- Carries the centre pin of a scissor lift where two arms cross; one boss sits in each arm.
- The arm is a hollow section 120 mm deep and 60 mm wide with 8 mm walls. Datum: the pin axis and the arm's mid-plane.
- The end towards the other arm lies 41 mm from the mid-plane.
- Two flanged bushes go in, one from each end: 65 mm outside, 47.5 mm long under a 75 mm flange. The pin is 60 mm.
- Load: 80 kN across the axis. The pin spans the gap to the other arm and tilts under load, so it presses with about 120 kN at that end and about 40 kN the opposite way at the far end.
- On the far side of some arms a cross beam stands 50 mm from the axis and needs room for a weld. With the lift down, two ribs of the platform hang 46 mm from the axis there.
- The arm swings through 45 degrees, for 100,000 lifts.
- 48 a year.

The two bushes take 95 mm, so the boss is 100 mm long with a 65 mm bore. It is turned from S355 tube, which welds well to the arm.

The outside has two diameters. Towards the other arm it is 95 mm, a 15 mm wall, since the pin presses hardest there, with about 120 kN. The far 40 mm is a neck of 80 mm. That leaves 10 mm to the cross beam; at 95 mm only 2.5 mm would be left, too little for a weld. The platform's ribs clear the neck by nearly 6 mm; they would strike a 95 mm end. The neck's 7.5 mm wall carries its 40 kN at about 60 MPa, far below the yield point of S355.

The neck passes right through the arm's far wall, and a 45 degree cone joins the diameters inside the arm. The boss can therefore be slid in from the thick end's side. Both end faces, 92 and 77 mm across inside their chamfers, still support the 75 mm flanges.

The bush seat is bored after welding, because the weld would pull it out of round. The boss is therefore turned with a 62 mm bore first; the program shows the finished 65 mm.

CAD program (FreeCAD, mm):

```python
"""Centre boss, finished. z runs along the pin axis towards the other arm, from the neck's end face, which lies 59 mm from the arm's mid-plane."""

import FreeCAD as App
import Part
from FreeCAD import Vector

CENTRE_BUSH = 65
BOSS_D, BOSS_L, BOSS_EDGE = 95, 100, 1.5
BOSS_NECK_D, BOSS_NECK_L = 80, 40  # the end away from the other arm clears the cross beam and the platform's ribs
BOSS_OUTSIDE = [(BOSS_NECK_D - 2 * BOSS_EDGE, 0), (BOSS_NECK_D, BOSS_EDGE), (BOSS_NECK_D, BOSS_NECK_L), (BOSS_D, BOSS_NECK_L + (BOSS_D - BOSS_NECK_D) / 2),
                (BOSS_D, BOSS_L - BOSS_EDGE), (BOSS_D - 2 * BOSS_EDGE, BOSS_L)]
BOSS_INSIDE = [(CENTRE_BUSH + 2 * BOSS_EDGE, BOSS_L), (CENTRE_BUSH, BOSS_L - BOSS_EDGE), (CENTRE_BUSH, BOSS_EDGE), (CENTRE_BUSH + 2 * BOSS_EDGE, 0)]
profile = BOSS_OUTSIDE + BOSS_INSIDE

points = [Vector(d / 2, 0, z) for d, z in profile]
face = Part.Face(Part.makePolygon(points + points[:1]))
piece = face.revolve(Vector(0, 0, 0), Vector(0, 0, 1), 360)

result = piece
Part.show(result)
```
